Side arm of a drone's camera yoke; it holds one tilt bearing. 100 a year.

- Datum: the tilt axis, which crosses the arm at a right angle.
- Bearing: flanged, 8 mm outside, the body behind the flange 2.4 mm long. The 9.2 mm flange lies on the arm's inner face. It is bonded in.
- Cross bar: its end face, 10 mm long and 8 mm high, meets the inner face with its centre 57 mm behind the axis. It offers an M2.5 thread at that centre and two 2 mm dowels, one 3 mm behind and 2 mm above it, the other 3 mm ahead and 2 mm below.
- Load: a 30 N sideways knock on the camera, which arrives at the bearing.
- Outdoors, dry.

A sideways knock bends the arm the weak way, as a flat spring fixed at the bar. The free length is 52 mm, and a 10 x 2.5 mm section gives 30 x 52 / 10.4 = 150 MPa. Phenolic laminate would break; 7075-T6 yields near 480 MPa. The thickness also holds the bearing's full 2.4 mm body.

The shape is an outline in flat sheet, so it is laser cut. The bearing seat and the two dowel holes need more accuracy, so they are reamed. The seat's 8.03 mm leaves a film for the retaining compound, and it has a 0.3 mm lead-in on both faces.

Round the bearing the arm swells to a 14 mm eye, for 3 mm of wall, and 10 mm radii blend it into the straight part. The arm ends 2 mm past the bar. Its screw hole has clearance, since the two dowel holes set the position.

CAD program (OpenSCAD, mm):

```openscad
// Yoke arm.

$fn = 96;
eps = 0.01;

STRUT_T = 2.5;  // the arm's sheet thickness
CLEAR = [[2, 2.2], [2.5, 2.7], [3, 3.2], [4, 4.5]];
LEAD_IN = 0.3;
DOWEL_D = 2;
DOWEL_SEAT = DOWEL_D + 0.02;
TILT_Y = -56;
TILT_BEARING_D = 8;
TILT_SEAT = TILT_BEARING_D + 0.03;
YOKE_ARM_H = 10;
YOKE_EYE_D = 14;
BAR_Y = 1;
BAR_W = 10;
BAR_DOWELS = [[3, 2], [-3, -2]];
BAR_REAR = BAR_Y + BAR_W / 2;

EYE_FILLET = 10;
END_FILLET = 4;

// A through hole's cutter with a lead-in at both faces of the sheet.
module led_in(d) {
    r = d / 2;
    rotate_extrude()
        polygon([
            [0, -eps],
            [r + LEAD_IN + eps, -eps],
            [r, LEAD_IN],
            [r, STRUT_T - LEAD_IN],
            [r + LEAD_IN + eps, STRUT_T + eps],
            [0, STRUT_T + eps]
        ]);
}

function arm_dowels() = [for (p = BAR_DOWELS) [BAR_Y - TILT_Y + p[0], p[1]]];

reach = BAR_REAR - TILT_Y + 2;

// The strip from the eye's centre, with its far corners rounded.
module strip() {
    hull() {
        translate([0, -YOKE_ARM_H / 2])
            square([reach - END_FILLET, YOKE_ARM_H]);
        for (s = [-1, 1])
            translate([reach - END_FILLET, s * (YOKE_ARM_H / 2 - END_FILLET)])
                circle(r = END_FILLET);
    }
}

module outline() {
    difference() {
        // fillets where the strip meets the eye
        offset(r = -EYE_FILLET)
            offset(delta = EYE_FILLET)
                union() {
                    circle(d = YOKE_EYE_D);
                    strip();
                }
        translate([BAR_Y - TILT_Y, 0])
            circle(d = lookup(2.5, CLEAR));
        for (p = arm_dowels())
            translate(p)
                circle(d = DOWEL_SEAT);
    }
}

module arm() {
    difference() {
        linear_extrude(height = STRUT_T)
            outline();
        led_in(TILT_SEAT);
    }
}

arm();
```
